When a laser arm isn't in use, its forearm folds back beside the upper tube and should snap into place there, so that the cabinet can be wheeled. Your part does that, and it also guides a cable. It must release with a pull of one hand and not scratch paint. 120 a year, and no moulding tool.

Datum: the upper tube's axis. This tube is 25 mm across, and your part can be slid on from its end before the arm is closed. The forearm, 22 mm across, parks parallel to it, 64 mm away, and comes in square to the line between the two axes. A 6 mm cable runs along the upper tube, its middle 17.5 mm from the axis. Its place is 28° from the direction of the forearm, on the side away from where the forearm enters. The cable must press in without being unplugged.

The part has to flex each time the arm is parked, and 120 a year don't pay for a mould. PA12 printed from powder does both: it is tough, and soft enough for painted tubes. Dyed black, it needs no paint of its own.

It is one profile, 18 mm long. A closed ring with a 25.1 mm bore slides over the upper tube and is bonded there. Powder printing holds only about ±0.3 mm, more than the 0.1 mm of play, so a bore that comes out tight is reamed or sanded to 25.1 mm; if it comes out wide, the glue fills the gap. A 6 mm web carries a jaw 64 mm away.

The jaw is 21.6 mm across for a 22 mm tube, so it grips lightly and doesn't rattle. Its mouth is 18.5 mm wide and flares outward to guide the forearm in. The jaw's wall is 2 mm thick, and its mouth spreads 3.5 mm in all as the tube passes.

The cable's eye is 6.4 mm across, formed against the ring. A slot 4.5 mm wide lets the 6 mm cable be pressed in from outside and keeps it there.

The part in OpenSCAD (millimetres):

```openscad
// Parking clip. Bonded on the upper tube. The folded forearm snaps into its jaw, along y, and the scanner cable into its eye.

$fn = 96;

BOND = 0.1;
JOINT_GAP = 0.5;
ELBOW_LEG_IN = 45.5;
ELBOW_LEG_OUT = 18;
ELBOW_OFFSET = ELBOW_LEG_OUT + JOINT_GAP + ELBOW_LEG_IN;    // from the upper tube's axis to the parked forearm's
UPPER_D = 25;
FORE_D = 22;
BAND_W = 18;
BAND_T = 2;
BAND_TURN = 140;
CLIP_TURN = 168;        // the jaw lies along +x; the cable's turn less the clip's puts the eye 28 degrees from it
CLIP_WEB = 6;
CLIP_GRIP = 0.4;
CLIP_MOUTH = 18.5;
CABLE_D = 6;

function polar(r, angle) = [r * cos(angle), r * sin(angle)];

bore = UPPER_D + BOND;
jaw = FORE_D - CLIP_GRIP;
eye_turn = BAND_TURN - CLIP_TURN;
eye = polar(UPPER_D / 2 + BAND_T + CABLE_D / 2, eye_turn);
flare = FORE_D / 2 + BAND_T;

module rounds(grow = 0) {
    circle(bore / 2 + grow);
    translate([ELBOW_OFFSET, 0]) circle(jaw / 2 + grow);
    translate(eye) circle((CABLE_D + 0.4) / 2 + grow);
}

module jaw_mouth() {
    polygon([
        [CLIP_MOUTH / 2, 0], [CLIP_MOUTH / 2, flare / 2], [flare, flare],
        [-flare, flare], [-CLIP_MOUTH / 2, flare / 2], [-CLIP_MOUTH / 2, 0]
    ]);
}

module eye_mouth() {
    translate([0, -(CABLE_D - 1.5) / 2]) square([CABLE_D, CABLE_D - 1.5]);
}

module clip() {
    linear_extrude(height = BAND_W, center = true)
        difference() {
            union() {
                translate([0, -CLIP_WEB / 2]) square([ELBOW_OFFSET, CLIP_WEB]);
                rounds(BAND_T);
            }
            rounds();
            translate([ELBOW_OFFSET, 0]) jaw_mouth();
            translate(eye) rotate(eye_turn) eye_mouth();
        }
}

clip();
```
